A long heat shield of perforated 1 mm stainless 304 covers part of the exhaust manifold. It is 378 mm long and hangs on two M8 screws, 60 and 236 mm from one end, so 142 mm stand free beyond the second. Engine vibration would make it flutter. Design a stiffener for the second screw.

Measured from the manifold's axis at that screw, the shield's outer face is upright at 60 mm out, from 40 mm below to 30 mm above. From there it slopes in to 20 mm out at 62 mm above, and to 44 mm out at 60 mm below. Its bends have an outside radius of 2.5 mm.

The screw has a captive washer 24 mm across and clamps stiffener and shield together. Exhaust gas in the manifold is at about 520 °C. One per set, 300 a year.

A strap that follows the shield's outside from edge to edge holds its whole profile in shape at the screw, instead of one spot under a washer.

It is stainless 304 like the shield, so both expand alike and neither pulls the other out of shape as the manifold heats up. At 1.5 mm it is 1.5³ = 3.4 times as stiff as the same width of shield. It is laser-cut and folded with two bends, then given a heat-resistant paint.

The inside radius of the bends is 2 mm, with the shield's corners at 2.5 mm, so the parts nest with hardly a gap.

The strap is 32 mm wide, which leaves 4 mm on each side of the screw's washer. One 9 mm hole takes the M8 screw that is there anyway, so the stiffener needs no fastener of its own.

The model, in FreeCAD:

```python
"""Shield band."""

import FreeCAD as App
import Part
from FreeCAD import Vector

BEND_R = {0.3: 0.3, 1: 1.5, 1.5: 2, 2: 2.5, 3: 4, 4: 5, 5: 6.5, 6: 8, 10: 15}  # inside radius by sheet thickness
CLEAR = {3: 3.4, 4: 4.5, 5: 5.5, 6: 6.6, 8: 9, 10: 11, 12: 13.5, 16: 17.5}
SHIELD_Y = -60
SHIELD_BAND_T = 1.5
SHIELD_PROFILE = [(-20, 62), (SHIELD_Y, 30), (SHIELD_Y, -40), (-44, -60)]
X, Y = Vector(1, 0, 0), Vector(0, 1, 0)


def beside(points, t):
    """The line that runs t to the left of points."""
    left = [X.cross(b - a).normalize() for a, b in zip(points, points[1:])]
    steps = [(m + n) * (t / (1 + m.dot(n))) for m, n in zip([left[0], *left], [*left, left[-1]])]
    return [p + s for p, s in zip(points, steps)]


def round_bends(sheet, corners, r):
    """Rounds the edges along x whose middles are at corners."""
    edges = [e for e in sheet.Edges
             if any(e.CenterOfMass.distanceToPoint(c) < 0.01 for c in corners)]
    return sheet.makeFillet(r, edges)


def make_shield_band():
    """Stiffens the long shield, from its bolt on the manifold's axis."""
    inside = [Vector(0, y, z) for y, z in SHIELD_PROFILE]
    outside = beside(inside, -SHIELD_BAND_T)

    section = Part.Face(Part.makePolygon(outside + inside[::-1] + outside[:1]))
    section.translate(X * -16)
    band = section.extrude(X * 32)
    band = round_bends(band, outside[1:-1], BEND_R[SHIELD_BAND_T] + SHIELD_BAND_T)
    band = round_bends(band, inside[1:-1], BEND_R[SHIELD_BAND_T])

    hole = Part.makeCylinder(CLEAR[8] / 2, SHIELD_BAND_T, Vector(0, SHIELD_Y, 0), Y * -1)
    return band.cut(hole)


result = make_shield_band()
Part.show(result)
```
